We need the push button for a mains energy meter. A finger presses it through the case's front wall to switch a relay by hand.

The datum is the centre of the wall's opening, on the wall's inner face, with z outward. The wall is 2 mm thick; the opening is 8.6 mm across inside and 8.7 mm outside. A plastic stud, 1.8 mm in diameter and 3.7 mm long, stands on the inner face at x = 14 mm.

Behind the opening sits a tactile switch. Its 2 mm stem ends at z = -1.4 mm and its 5.1 mm square body at -1.8 mm. It needs 1.6 N over 0.25 mm. Tolerances must never hold it pressed.

Except toward the stud, stay within 5.5 mm of the opening's axis. It must insulate, resist fire and stay in. Indoors, -10 to 40 °C; 100,000 a year.

The switch moves only 0.25 mm, so the button can hang on a bending arm and needs no guide or return spring. Cap, flange and arm are one straight-pull moulding in flame-retardant polycarbonate, heat-staked on the stud through a 1.9 mm eye.

- **Travel.** A nib under the cap ends 0.25 mm above the stem. That gap takes up tolerances; the next 0.25 mm works the switch.
- **Arm.** It is 2.4 mm wide and 1 mm thick. Moving the cap 0.5 mm takes 3 × 2350 × 0.2 × 0.5 / (11.9³ - 5³) = 0.45 N, and the root sees 6 × 0.45 × 11.9 / 2.4 = 13 MPa, low for polycarbonate. 
- **Cap.** At 8.2 mm it has 0.2 mm of room all round, so it can tilt without rubbing. It stands 0.3 mm proud.
- **Flange.** At 10.2 mm across it overlaps the wall by 0.8 mm, so the cap cannot come out.

The model, in OpenSCAD:

```openscad
// Button. z = 0 is the inside of the front shell.

$fn = 96;

SHOULDER = 26.5;
WALL = 2;
RIB = 1.2;
DRAFT = 1;
CEILING = SHOULDER - WALL;
BUTTON_D = 8.2;
ARM_L = 14;
ARM_T = 1;
STUD_D = 1.8;
SWITCH_H = 1.5;
FREE_TRAVEL = 0.25;
DISPLAY_Z = 20.6;
DISPLAY_T = 1;
DISPLAY_TOP = DISPLAY_Z + DISPLAY_T;
eps = 0.01;

// A drafted round boss, of that diameter at z0 and narrowing toward z1.
module pad(d, z0, z1, draft = DRAFT) {
    h = abs(z1 - z0);
    translate([0, 0, z0])
        mirror([0, 0, z1 < z0 ? 1 : 0])
            cylinder(h = h, r1 = d / 2, r2 = d / 2 - h * tan(draft));
}

// An upward pad to subtract, open at z0.
module pocket(d, z0, z1, draft = DRAFT) {
    pad(d + 2 * eps * tan(draft), z0 - eps, z1, draft);
}

// A drafted cap standing on z = 0, its top edge rounded by r and its root sunk into the flange.
module cap(d, h, r) {
    cz = h - r;
    cx = d / 2 - cz * tan(DRAFT) - r / cos(DRAFT);
    steps = 24;
    rotate_extrude()
        polygon(concat(
            [[0, -ARM_T / 2], [d / 2, -ARM_T / 2], [d / 2, 0]],
            [for (i = [0 : steps])
                let (a = DRAFT + (90 - DRAFT) * i / steps)
                [cx + r * cos(a), cz + r * sin(a)]],
            [[0, h]]
        ));
}

// flange and spring arm
module flange() {
    translate([0, 0, -ARM_T])
        linear_extrude(ARM_T)
            difference() {
                union() {
                    circle(BUTTON_D / 2 + 1);
                    translate([0, -1.2]) square([ARM_L, 2.4]);
                    translate([ARM_L, 0]) circle(2.4);
                }
                translate([ARM_L, 0]) circle(STUD_D / 2 + 0.05);
            }
}

difference() {
    union() {
        cap(BUTTON_D, WALL + 0.3, 0.4);
        flange();
    }
    pocket(BUTTON_D - 2 * RIB, -ARM_T, WALL + 0.3 - 1.3);
    pocket(7.4, -ARM_T, 0, draft = 45); // clears the switch's corners
}
pad(1.6, WALL, DISPLAY_TOP + SWITCH_H + FREE_TRAVEL - CEILING);
```
